Six M14 bolts, each tightened to 60 kN, clamp a robot's cast aluminium arm to its shoulder reducer, and this part lies between their heads and the casting, which isn't heat treated. From the centre of the round pocket, 124 mm across, the bolts stand at x = -26, 0 and 26 mm in two rows at y = -42 and 42 mm, with heads 21 mm across, and an M8 grease plug that must stay reachable lies at x = -33.8, y = -12 mm. The pocket is open to paint spray; we need 300 a year.

Bare heads would press on 158 mm² each, or 380 MPa, and sink into the as-cast aluminium. A steel plate 5 mm thick spreads each load at about 45° to a circle of 31 mm. Allowing for where the circles overlap or run off the edge, the casting then sees about 120 MPa. That is still high for this alloy, so the bolts' tension should be checked after bedding in.

The plate is one disc, 123 mm across, so it can't turn under a bolt and drops into the pocket with 0.5 mm all round. The corner heads reach 59.9 mm from the centre and still lie fully on it. Bolt holes are 15.5 mm, and a 10 mm hole leaves the grease plug free. C45 resists denting under the heads. The outline is flat, so it's laser cut, then painted with the arm.

CAD program (CadQuery, mm):

```python
"""J2 load plate."""

import cadquery as cq

CLEARANCE = {3: 3.4, 4: 4.5, 5: 5.5, 6: 6.6, 8: 9, 10: 11, 14: 15.5}
J2 = dict(bolt=14, rows=(52, 84))
PLUG = dict(thread=8)  # grease plugs
ARM = dict(plate=5)  # each pocket's floor is a steel plate, which spreads the bolts' load
POCKET = (0, 63), (121, 27)  # teardrop: station and radius at the hub and at the tip

HUB_PLUG_SPOT = (-J2["rows"][0] * 0.65, -J2["rows"][1] / 7)

plate = (
    cq.Workplane("XY")
    .circle(POCKET[0][1] - 1.5)
    # The two rows of three bolts on a cycloidal reducer's output.
    .rarray(J2["rows"][0] / 2, J2["rows"][1], 3, 2)
    .circle(CLEARANCE[J2["bolt"]] / 2)
    .pushPoints([HUB_PLUG_SPOT])
    .circle(PLUG["thread"] / 2 + 1)
    .extrude(ARM["plate"])
)

result = plate
```
